Near the top of a stacker's body, a deck plate carries two fans and the foot of a sensor pole, roughly 25 kg in all. Brackets on it also hold two emergency stop buttons, 290 to each side of the centreline and 114 behind the bulkhead's rear face, and pass the blows on them into the deck. Its rear rests on two ribs; its front needs a support on the bulkhead. Measured from the bulkhead's rear face and the truck's centreline, the deck's M6 screws come down 30 mm behind the face, 220 to each side. Three cables rise through deck and support in a slot of 44 x 21, long side across the truck, centred 32 behind the face and 150 to the right. The bulkhead is 524 wide. Hydraulic rams, 60 in diameter, stand 320 to each side, 19 behind the face. 200 a year.

The support is a flat ledge welded to the bulkhead: S235, laser-cut, 10 thick. An M6 screw then has ten turns of thread in the plate itself, and no nut has to be reached from below.

It is 54 deep. That puts the deck's screws 24 from the rear edge and leaves 11.5 of metal behind the cable slot. Its share of the deck's weight is about 125 N. A blow on a stop button, taken as 500 N and borne wholly by the ledge, makes that 625 N, at most 54 from the weld. That is 34 N m, or 41 N/mm² if only 50 of the ledge's length bears it, against a yield strength of 235. So stress does not set the thickness; the threads do.

It is 572 long, 24 more than the bulkhead at each end. The ends stop 4 short of the rams' barrels.

CAD program (CadQuery, mm):

```python
"""Ledge under the deck's front. x points forward, with the bulkhead's rear face at x = -146; y points left from the truck's centreline;
the ledge's underside is z = 0."""

import cadquery as cq

B_RAM = (-165, 320)
B_LOOP_AT = (-178, -150)
B_LOOP_SLOT = (44, 21)
B_BASE_X = (-140, 0)
B_WALL_X = B_BASE_X[0]
B_WALL_T = 6
B_BAR_T = 10


def pair_y(*points):
    return [(x, s * y) for x, y in points for s in (1, -1)]


B_POLE_DECK_SCREWS = pair_y((-176, 220))

result = (
    cq.Workplane("XY")
    .box(B_WALL_X - B_WALL_T + 200, 2 * (B_RAM[1] - 34), B_BAR_T, centered=(False, True, False))
    .translate((-200, 0, 0))
    .faces(">Z")
    .workplane(origin=(0, 0, 0))
    .pushPoints(B_POLE_DECK_SCREWS)
    .hole(6)
    .faces(">Z")
    .workplane(origin=(0, 0, 0))
    .pushPoints([B_LOOP_AT])
    .slot2D(*B_LOOP_SLOT, 90)
    .cutThruAll()
)
```
